- Covers a sunken screw in the top of a vacuum pump's head, so that drips and dirt stay out of the recess.
- Depths count from the head's top face, on the screw's axis; mm.
- Recess: diameter 9.4 down to a ledge at 1.1. Below that a bore of diameter 7.7 narrows to 7.5 at 10.5 deep. The head is rigid plastic.
- Screw: its head's top lies 7.1 deep and must not be touched.
- Nothing may stand above the top face.
- A ramp 3 wide, cut into the recess at one side, leads a small flat screwdriver to 0.65 below the ledge, at 4.5 from the axis.
- Pressed in by thumb. The user pries it out to change valves and puts it back, so it must survive repeated use.
- Wiped with water or 70% ethanol, 5 to 40 °C.
- Yearly need: 20,000.

A cap that is pried out and pushed back must give without cracking, and the rigid head will not. LDPE is soft enough and withstands water and ethanol. At 20,000 a year it is injection moulded.

The skirt is 7.9 mm in diameter, 0.2 mm more than the bore at the ledge. That squeezes it by 0.2 / 7.9 = 2.5%, which its wall of about 0.9 mm takes by flexing. Its tip tapers to 7.3 mm, so it finds the bore before it starts to grip.

The flange is 9 mm across and 0.8 mm thick. It lands on the ledge, which stops the cap 0.3 mm below the head's top. Its edge overhangs the ramp, so a screwdriver gets under it.

In all the cap is 4.5 mm high and ends 2.3 mm above the screw's head. The mould parts under the flange, which keeps the seam off the gripping skirt.

The part in build123d (millimetres):

```python
"""Screw cap. Origin at the middle of its top. The flange seats on a ledge, and the thin skirt grips the bore below it."""

from build123d import *

PLUG_D = 9.4
PLUG_BORE = 7.7
PLUG_GRIP = 0.2
PLUG_T = 0.8
PLUG_H = 4.5


def turned(*points):
    """A solid of revolution about z through (radius, z) points."""
    with BuildPart() as body:
        with BuildSketch(Plane.XZ):
            Polygon(*points, align=None)
        revolve(axis=Axis.Z)
    return body.part


flange, skirt = PLUG_D / 2 - 0.2, (PLUG_BORE + PLUG_GRIP) / 2

result = turned((0, 0), (flange - 0.3, 0), (flange, -0.3), (flange, -PLUG_T), (skirt, -PLUG_T), (skirt, 1.2 - PLUG_H), (skirt - 0.3, -PLUG_H),
              (skirt - 0.85, -PLUG_H), (skirt - 0.95, -1), (0, -1))
```
